Each tooth of a twelve-tooth motor core needs an end cap at both ends, for the wire to bend over: 480,000 a year, one shape for both ends.

Datum: the core's end face, z 0 outward; x from the shaft's axis along the tooth.
- Tooth: 11 wide; its shoe ends at x 42.7, the yoke starts at 54; 2.1 hole at x 55.4.
- Slot films 0.25 thick stand 2.5 out of the core on both flanks, along the shoe's back and along the yoke.
- Coil: 0.71 wire from x 44 to 53.6, up to 7.4 deep. Leave 2.3 between neighbouring caps for the needle.
- Circuit board, rear end: underside at z 12, 2.1 hole at x 55.4.
- Two 1 mm terminal pins, rear end: x 55.4, 4 either side, from z 3 to 14.5; three turns of wire go round each.
- Frame: radius 57.5.

It sees 125 °C, wire tension and soldering nearby.

A bobbin end with pegs, pin holes and thin cheeks is a moulding at this volume. Glass-filled PBT is stiff under wire tension and insulates.

- The saddle is 3.5 high, so the wire clears the films' 2.5 mm cuffs. Its edges have 1 mm radii, so the wire doesn't kink.
- Cheeks rise to z 12. The coil tops out at 3.5 + 7.4 = 10.9, so they contain it, and the outer cheek carries the board. The inner cheek is 1.5 thick. Both stop at the needle's lane.
- A 2 mm peg below enters the core and one above enters the board. Two tabs reach 2.5 into the slots behind the shoe, one on each side of the tooth, and keep the cap from turning on its peg. The wire's own pull over the saddle holds the cap down on the core.
- Pin holes are 0.95, a press fit over 4.5 mm. Notches down to z 7.5 give room to wrap the wire.
- The saddle is hollowed from below, to 1.5 at its roof and flanks, against sinking. Its inner end stays solid for 3.5 mm and the outer cheek is 3 thick, so both can still sink a little: look there on the first mouldings.

The part in CadQuery (millimetres):

```python
"""Tooth insulator. End cap of a tooth, between the cuffs of two liners: X along the tooth, z = 0 on the core's end face."""

import math
import cadquery as cq

DRAFT = 1
CORE_DRAFT = 4
LEAD = 0.5  # lead-in chamfer
TEETH = 12
TOOTH_W = 11
SHOE_BACK = 42.7
YOKE_FACE = 54
LINER_T, CUFF = 0.25, 2.5  # one unbroken liner a slot; its cuffs stand out of the core by the creepage to earth
SADDLE_R, CHEEK_T, CHEEK_H, CHEEK_R, TAB_DEPTH, TAB_REACH, WALL = 1, 1.5, 12, 57, 2.5, 9, 1.5
PEG_AT = (55.4, 0)
PEG_D = 2
PEG_L = 3.2
NEEDLE_LANE = 2.4  # measured square to the tooth; it leaves 2.3 between two coils for the winder's needle of 2
COIL_INNER = 44
TERMINAL_AT = (PEG_AT[0], 4)
TERMINAL_D = 1
TERMINAL_TIGHT = 0.05
TERMINAL_Z = 3
WRAP_Z = 7.5
WRAP_ROOM = 4.4
BOARD_T = 1.6


def slope(angle):
    return math.tan(math.radians(angle))


TOOTH_TERMINALS = [(TERMINAL_AT[0], side * TERMINAL_AT[1]) for side in (-1, 1)]


def level(z):
    return cq.Workplane("XY", origin=(0, 0, z))


HALF_SLOT = 180 / TEETH
LINED_TOOTH, SADDLE_H, CHEEK_FRONT = TOOTH_W + 2 * LINER_T, CUFF + SADDLE_R, COIL_INNER - CHEEK_T


def half_width(along):
    """How far a coil or its insulator may reach from its tooth's middle and leave the needle its lane."""
    return along * slope(HALF_SLOT) - NEEDLE_LANE / 2


def peg():
    return (
        cq.Workplane("XZ")
        .polyline([(0, 0), (PEG_D / 2, 0), (PEG_D / 2, BOARD_T), (PEG_D / 2 - LEAD, PEG_L), (0, PEG_L)])
        .close()
        .revolve(360, (0, 0, 0), (0, 1, 0))
    )


flank, tab = TOOTH_W / 2, LINED_TOOTH / 2 + 0.05

# Cheeks, and the saddle between them that the wire bends over
cheek_side = half_width(YOKE_FACE)
cheek_corner = math.sqrt(CHEEK_R**2 - cheek_side**2)
outer_cheek = (
    level(CUFF)
    .moveTo(YOKE_FACE, -cheek_side)
    .lineTo(cheek_corner, -cheek_side)
    .threePointArc((CHEEK_R, 0), (cheek_corner, cheek_side))
    .lineTo(YOKE_FACE, cheek_side)
    .close()
    .extrude(CHEEK_H - CUFF, taper=DRAFT)
    .faces("<Z")
    .wires()
    .toPending()
    .extrude(-CUFF)
)
inner_cheek = (
    level(CUFF)
    .polyline([(along, side * half_width(along)) for along, side in ((CHEEK_FRONT, -1), (COIL_INNER, -1), (COIL_INNER, 1), (CHEEK_FRONT, 1))])
    .close()
    .extrude(CHEEK_H - CUFF, taper=DRAFT)
)
saddle = (
    cq.Workplane("XY", origin=(COIL_INNER - LEAD, 0, 0))
    .box(YOKE_FACE - COIL_INNER + 2 * LEAD, TOOTH_W, SADDLE_H, centered=(False, True, False))
    .edges("|X and >Z")
    .fillet(SADDLE_R)
)
insulator = outer_cheek.union(saddle).union(inner_cheek)

# way for the cuffs, and for the steel round the tabs
cuff_ways = (
    cq.Workplane("XY", origin=(COIL_INNER, 0, 0))
    .pushPoints([(0, -flank), (0, flank)])
    .rect(2 * WALL, 2)
    .extrude(CUFF)
)
core_length = YOKE_FACE - COIL_INNER - 2 * WALL - LEAD
core = (
    cq.Workplane("XY", origin=(COIL_INNER + 2 * WALL + core_length / 2, 0, 0))
    .placeSketch(cq.Sketch().rect(core_length, 2 * (flank - WALL)).vertices().fillet(1))
    .extrude(SADDLE_H - WALL, taper=CORE_DRAFT)
)
insulator = insulator.cut(cuff_ways).cut(core)

# Two tabs reach into the slots behind the shoes; pegs for core and connection ring
tabs = (
    level(CUFF)
    .polyline([(SHOE_BACK + LINER_T, tab), (COIL_INNER, tab), (COIL_INNER, TAB_REACH), (CHEEK_FRONT, TAB_REACH), (CHEEK_FRONT, tab + 0.7)])
    .close()
    .extrude(-CUFF - TAB_DEPTH, taper=DRAFT)
    .mirror("XZ", union=True)
)
insulator = (
    insulator.union(tabs)
    .union(peg().rotate((0, 0, 0), (1, 0, 0), 180).translate((*PEG_AT, 0)))
    .union(peg().translate((*PEG_AT, CHEEK_H)))
)

# Notches in which the wire is wrapped round the terminal pins
notches = (
    level(CHEEK_H)
    .pushPoints(TOOTH_TERMINALS)
    .rect(2 * WRAP_ROOM, WRAP_ROOM)
    .extrude(WRAP_Z - CHEEK_H, taper=2 * DRAFT)
)
terminal_holes = (
    level(TERMINAL_Z)
    .pushPoints(TOOTH_TERMINALS)
    .circle((TERMINAL_D - TERMINAL_TIGHT) / 2)
    .extrude(WRAP_Z)
)

result = insulator.cut(notches).cut(terminal_holes)
```
